- Job: carries a soft tyre and drives a toy robot along the floor.
- Datum: the wheel's inner face, with distances measured outward.
- Axle: steel, 2 mm across, with a knurled end that reaches +4 mm. The wheel must turn with it, and must come to the right depth by itself.
- Gear housing: a flat wall at −0.5 mm.
- Shoe: the opening in its sole, through which the wheel stands, ends at +5.6 mm.
- Tyre: 22 mm outside, 16.4 mm bore unstretched, 4.1 mm wide, flush with the datum. It must not creep off outward.
- Loads: 40 mN·m of torque; 110 N from the floor at the middle of the tyre.
- Speed: 157 rpm, among dust and hair.
- Number: 200,000 a year.

The bore is blind, 4 mm deep, so the wheel is home when its floor meets the axle's end. No gauge is needed on the line. At 1.95 mm it grips the 2 mm knurled end. Acetal is chosen because it is stiff and springy enough to keep a press fit, and it moulds accurately.

The 110 N acts at 2.05 mm, almost over the middle of the grip. It presses on the bore with 110 / (2 × 3.7) = 15 MPa and hardly tilts the wheel.

The rim is 17 mm across, so the tyre is stretched by 0.6 mm. A flange, 0.8 mm high and 0.9 mm thick, holds it on the outside; the housing wall is close behind it on the inside. The wheel is 5 mm wide, which leaves 0.6 mm to the shoe.

Rim and hub stand on a 1.4 mm web at the outer face. The hollow between them keeps the walls even, and opens toward the housing, away from view.

CAD program (CadQuery, mm):

```python
"""Drive wheel. It is pressed on until the floor of its bore meets the end of the axle."""

import cadquery as cq

TYRE_WIDE = 5
RIM_D = 17
WHEEL_W = 9.5
PIN_D = 2
PRESS_FIT = 0.05
AXLE_LONG = 27

r, bore, floor = RIM_D / 2, (PIN_D - PRESS_FIT) / 2, AXLE_LONG / 2 - WHEEL_W
wheel = (
    cq.Workplane("XZ")
    .polyline([(bore + 0.3, 0), (2.4, 0), (2.5, TYRE_WIDE - 1.4), (r - 1.5, TYRE_WIDE - 1.4), (r - 1.4, 0), (r - 0.4, 0), (r, 0.5),
               (r, TYRE_WIDE - 0.9), (r + 0.8, TYRE_WIDE - 0.9), (r + 0.8, TYRE_WIDE), (0, TYRE_WIDE), (0, floor), (bore, floor), (bore, 0.3)])
    .close()
    .revolve(360, (0, 0), (0, 1))
)

result = wheel
```
